- One of four links that raise the load platform of a warehouse robot. A carriage pushes their lower ends rearward, and the upper ends rise.
- Pivots: hardened pins of 20 at both ends, 140 apart.
- Each pin sits between two ears with a gap of 16. The floor of the gap is 22 from the pin's axis.
- The link swings between 30° and 68° to the horizontal, several hundred times a day.
- Load: 6.6 kN of compression at 30°, with 600 kg set off centre on the lowered platform.
- All four must be of equal length, or the platform tilts and the pins bind.
- Metal dust; no regular greasing.
- 1,200 a year.

The gap of 16 takes a link 15 thick. Pressed-in, oil-free bushes of 20 by 23 run on the pins without grease; over 15 mm of length they see 6,600/(20 · 15) = 22 MPa.

The link is a bar with round ends, 38 wide. That leaves 7.5 mm of steel round each bush, and an end radius of 19 stays 3 mm off the gap's floor. The bar itself is hardly loaded: 6.6 kN on 38 · 15 is 12 MPa. C45 gives the bushes a firm seat.

The outline is laser cut from plate. The two 23 mm eyes are then bored in one set-up, which makes the centre distance the same on every link. A 0.5 chamfer on one side of each eye leads the bush in, and blackening, finished with a wipe of oil, slows rust indoors; without the oil it hardly would.

The part in CadQuery (millimetres):

```python
"""Push link."""

import cadquery as cq

LEAD_IN = 0.5  # chamfer that leads a bush into its eye
LINK_L = 140
LINK_W = 38
LINK_T = 15
BUSH_D = 23

result = (
    cq.Workplane("XY")
    .center(LINK_L / 2, 0)
    .slot2D(LINK_L + LINK_W, LINK_W)
    .extrude(LINK_T)
    .faces(">Z")
    .workplane(origin=(0, 0, 0))
    .pushPoints([(0, 0), (LINK_L, 0)])
    .cskHole(BUSH_D, BUSH_D + 2 * LEAD_IN, 90)
)
```
